Each of the 18 slots in a servo motor's stator core needs insulation between its copper and the steel, on a 320 V DC supply. A slot is 50 mm long and pear-shaped: its round bottom has a radius of 5.14 mm, and straight flanks, leaning 10° to its centre line, run 9.9 mm from there to the tooth tips, where it is 6.7 mm wide with a 2.5 mm mouth. It must hold 88 wires of 0.9 mm, which bend away at both ends, and a separate piece will close the mouth side; the winding is expected to reach about 145 °C, and 36,000 liners are used a year.

Every tenth of a millimetre here is taken from the copper, so I use a single thin sheet: aramid paper 0.25 mm thick, cut on a steel-rule die and folded cold over a former into a U.

The round of the U has the slot's own 5.14 mm radius, so it lies against the steel. Its legs are 9.6 mm long and stop about 0.3 mm short of the tooth tips. That covers the flanks and still lets the liner slide in from the end without catching in the corners.

It is 56 mm long and stands 3 mm out of the core at each end, where the wires bend over the edge of the steel.

PET film is cheaper and folds well, but it is good for about 130 °C, 15 °C less than the 145 °C expected, and full load would age it early. Aramid paper is good for about 220 °C, which leaves 75 °C in hand, and at the same thickness it takes no more room from the copper.

CAD program (FreeCAD, mm):

```python
"""Slot liner. Its origin is the centre of the slot's round bottom."""

import math
import FreeCAD as App
import Part
from FreeCAD import Vector

SHEET, SHEETS = 0.5, 100
STACK = SHEET * SHEETS
SLOTS = 18
SLOT_PITCH = 360 / SLOTS
TOOTH = 6
SLOT_BOTTOM = 52
SLOT_CENTRE = (SLOT_BOTTOM + TOOTH / 2) / (1 + math.sin(math.radians(SLOT_PITCH / 2)))  # of its round bottom
SLOT_ROUND = SLOT_BOTTOM - SLOT_CENTRE
PAPER = 0.25  # the liner's thickness; aramid, for a winding at 145 C
LINER_PROUD, LINER_LEG = 3, 9.6  # the legs run up under the tooth tips


def polar(radius, angle):
    return Vector(radius * math.cos(math.radians(angle)), radius * math.sin(math.radians(angle)), 0)


def folded_paper(radius, thick, leg):
    """A U about the origin whose legs lie along the slot's flanks, its round toward the slot's bottom."""
    lean = SLOT_PITCH / 2
    half = 90 + lean
    inner = radius - thick
    upper_leg, lower_leg = polar(leg, 180 + lean), polar(leg, 180 - lean)

    outer_low, outer_high = polar(radius, -half), polar(radius, half)
    inner_low, inner_high = polar(inner, -half), polar(inner, half)
    outside = Part.Arc(outer_low, Vector(radius, 0, 0), outer_high).toShape()
    inside = Part.Arc(inner_high, Vector(inner, 0, 0), inner_low).toShape()
    upper = Part.makePolygon([outer_high, outer_high + upper_leg, inner_high + upper_leg, inner_high])
    lower = Part.makePolygon([inner_low, inner_low + lower_leg, outer_low + lower_leg, outer_low])
    return Part.Face(Part.Wire([outside] + upper.Edges + [inside] + lower.Edges))


liner = folded_paper(SLOT_ROUND, PAPER, LINER_LEG).extrude(Vector(0, 0, STACK + 2 * LINER_PROUD))

result = liner
Part.show(result)
```
